This is the head of a small hand-posed toy robot; it turns 45 degrees each way and weighs a few grams. Levels are from the top of the torso's collar, distances from the neck's vertical axis. The neck runs in two 5.3 mm bearings, at 0 to -1.3 and -7.1 to -8.6 mm. Between them, from -2.6 to -6, a sprung fork 4.9 mm wide when free must grip it. Below -8.6 there is room down to a rib at -11.5, 11.6 mm wide, with a flat wall 2.7 mm ahead of the axis that can serve as a stop. From 0.6 mm behind the axis backward, the torso rises to +2.7 mm under the head. The two torso halves close round the neck from front and back. When the toy folds up, other pieces come within 8.6 mm of the head's centre plane. It must stand falls from a table; 100,000 are needed a year.

The neck has to turn in two bearings, be gripped between them, and stay in. I make head and neck one ABS moulding. The neck is 5.2 mm, which leaves 0.1 mm of play in the bearings and spreads the fork by 0.15 mm a side.

A paddle at its foot, from -8.8 to -11.4 mm, is wider than the lower bearing and keeps the head in. Its two front flanks are cut at 45 degrees, 2.6 mm from the axis, so at either end of the turn one of them lands flat on the torso's wall.

The mould opens front to back. It parts at the helmet's flat back and, below that, through the neck's axis. The paddle widens until 1.4 mm behind the axis, so there the parting steps back to its flat rear face, 2 mm behind the axis. Neck and paddle then need no slide. The helmet is cored out from behind, with a step that follows the sloping brow. Visor, crests, cheeks and ear ribs all face forward and leave the cavity in a straight pull. The ears make it 16 mm wide, inside the room given.

The model, in build123d:

```python
"""Head. Helmet, face and neck, cored out from behind. The face looks to -y, and z is up.
The top of the torso's collar lies at z = 161, and the neck's axis at x = 0, y = -4.8."""

import math
from build123d import *

def both(half):
    """An outline that is alike on both sides of its upright axis, from one half."""
    return [*half, *(corner for corner in flipped(half)[::-1] if corner[0])]


def flipped(corners):
    """An outline's mirror image about its upright axis."""
    return [(-a, *rest) for a, *rest in corners]


def rect(across, up):
    """The outline between two values of each coordinate."""
    return [(across[0], up[0]), (across[1], up[0]), (across[1], up[1]), (across[0], up[1])]


DRAFT = 1
SLIGHT = 0.6
CLEAR = 60  # a cut that goes right through
NECK_Y, NECK_TOP = -4.8, 161
NECK_D = 5.2
NECK_PADDLE = ([(0, -2.55), (1, -2.4), (1.85, -1.85), (5.1, 1.4), (5.1, 2), (0, 2)], 149.6, 152.2)  # about the neck's axis; from z to z
HEAD_BACK = 2
HELMET_RIM, HELMET_CORNER = 166, 4
HELMET = [(HEAD_BACK, 5.7, 181.5), (-1.5, 5.6, 181.4), (-5, 5.5, 181.1), (-8, 5.35, 180), (-10.2, 5.1, 178.3), (-11.7, 4.5, 175.6)]  # y, half-width, z of the top
CREST_HEIGHT = 0.8
CRESTS = [both([(0, 173), (0.5, 173.4), (0.9, 183), (0, 183)]), [(0.9, 173.8), (2.2, 174.8), (4, 183), (2, 183)], [(-0.9, 173.8), (-2.2, 174.8), (-4, 183), (-2, 183)]]
CHIN = 163.9
JAWLINE = ([(0, 172.5), (5, 172.5), (4.8, 167.6), (3.8, 164.5), (2, CHIN), (0, CHIN)], -11.2)  # outline, front
TEMPLE = ([(3.6, 180.2), (5.2, 180), (6, 178.3), (3.6, 177.5)], -5.6)
EAR = ([(5, 178.6), (6.6, 178.3), (8, 171.6), (7.3, 169.4), (4.9, 166.6), (4.2, 171)], -9.4)
EAR_SLOPE = [(-9.6, 175.6), (-6.8, 178.8), (-9.6, 178.8)]
EAR_RIBS = (rect((5.4, 6.5), (174.8, 175.25)), 7, 0.9, -9.3, -9.8)  # outline, count, pitch, foot, face
FACE_RELIEF = {
    "visor": ([(0, 173.1), (4.7, 175.8), (4.7, 172.5), (0, 170.4)], -8.6, -13.9, 1),
    "nose": ([(0, 170.6), (0.7, 170.6), (1.1, 167.4), (0, 167)], -11.1, -12.8, 12),
    "mouth plate": ([(0, 168), (2, 167.8), (1.8, 164.3), (0, 164.1)], -11.1, -11.8, 25),
    "chin": ([(0, 166), (0.8, 165.8), (0.9, 164.3), (0, 164.2)], -11.7, -12.4, 15),
}
VISOR_SWEEP = [(0, -14), (5, -11.8), (5, -15), (0, -15)]
CHEEK = ([(2.4, 168.9), (3.9, 169.3), (3.5, 165.2), (2.4, 164.4)], -11.1, -12.1, 10)
EYE = ([(1, 170.2), (4, 171.6), (3.9, 170), (1.3, 169.2)], -10.3)
HEAD_ROOM = ([(0, 179), (2.4, 178.8), (4.2, 176), (5.2, 171), (3.2, 167), (2.4, 165.6), (0, 165.6)], (-5.2, -8.6), 176)  # outline; floor above and below a step


def outline(corners):
    """A closed sketch through corners."""
    with BuildSketch() as sketch:
        Polygon(*(corner[:2] for corner in corners), align=None)
        for a, b, radius in (corner for corner in corners if len(corner) == 3):
            fillet(sketch.vertices().sort_by_distance((a, b, 0))[0], radius)
    return sketch.sketch


def span(width, middle=0):
    return middle - width / 2, middle + width / 2


def moved(corners, across, up):
    return [(a + across, b + up, *radius) for a, b, *radius in corners]


def disc(centre, diameter):
    with BuildSketch() as sketch, Locations(centre):
        Circle(diameter / 2)
    return sketch.sketch


def prism(axis, shape, start, end, slope=0):
    """A sketch or an outline across an axis, extruded from start to end and narrowing by slope on the way."""
    plane, sense = {"x": (Plane.YZ, 1), "y": (Plane.XZ, -1), "z": (Plane.XY, 1)}[axis]
    plane, sketch = plane.offset(sense * start), outline(shape) if isinstance(shape, list) else shape
    with BuildPart() as body:
        extrude(plane * sketch, sense * (end - start), dir=plane.z_dir)
        if slope:
            draft(body.faces().filter_by(plane, reverse=True), plane, math.copysign(1, sense * (end - start)) * slope)
    return body.part


def pad(axis, shape, start, end, slope=DRAFT):
    add(prism(axis, shape, start, end, slope))


def pocket(axis, shape, start, end, slope=DRAFT):
    add(prism(axis, shape, start, end, slope), mode=Mode.SUBTRACT)


def helmet(rise=0.0):
    """The helmet, lofted from its flat back to the brow; rise makes it fuller."""
    with BuildPart() as body:
        loft([Plane.XZ.offset(-y + rise * (HEAD_BACK - y) / 14) * outline(both([(half - 1, HELMET_RIM), (half, HELMET_RIM + 3), (half, top + rise, HELMET_CORNER)]))
              for y, half, top in HELMET])
    return body.part


with BuildPart() as head:
    add(helmet())
    pocket("y", rect(span(CLEAR), (CHIN, JAWLINE[0][0][1] - 1)), JAWLINE[1] + 1.2, -CLEAR, 0)
    add([helmet(CREST_HEIGHT) & prism("y", crest, HEAD_BACK, -CLEAR / 3, SLIGHT) for crest in CRESTS])
    pad("y", both(JAWLINE[0]), HEAD_BACK, JAWLINE[1])
    rib, count, pitch, foot, face = EAR_RIBS
    for side in (list, flipped):
        add([prism("y", side(EAR[0]), HEAD_BACK, EAR[1], DRAFT) - prism("x", EAR_SLOPE, *span(CLEAR)), prism("y", side(TEMPLE[0]), HEAD_BACK, TEMPLE[1], DRAFT)])
        add([prism("y", side(moved(rib, 0.9 - abs(k - 4) * 0.2, -k * pitch)), foot, face) for k in range(count)])
        pocket("y", side(EYE[0]), -CLEAR, EYE[1], 0)
        pad("y", side(CHEEK[0]), *CHEEK[1:])
    sweep_back = [prism("z", side(VISOR_SWEEP), CHIN, HELMET[0][2]) for side in (list, flipped)]
    add([prism("y", both(half), *levels) - sweep_back for half, *levels in FACE_RELIEF.values()])
    pocket("y", rect(span(NECK_D + 1), (NECK_TOP, CHIN + 0.35)), HEAD_BACK, NECK_Y)
    # The neck; the paddle at its end keeps it in, and meets the torso's front at either end of the turn
    paddle, foot, top = NECK_PADDLE
    pad("z", disc((0, NECK_Y), NECK_D), top, CHIN + 1, 0)
    pad("z", moved(both(paddle), 0, NECK_Y), foot, top, 0)
    room, (shallow, deep), step = HEAD_ROOM
    add(prism("y", both(room), HEAD_BACK, deep, DRAFT) - prism("x", [(deep - 1, step - 1), (shallow, room[0][1]), (deep - 1, room[0][1])], *span(CLEAR)), mode=Mode.SUBTRACT)

result = head.part
```
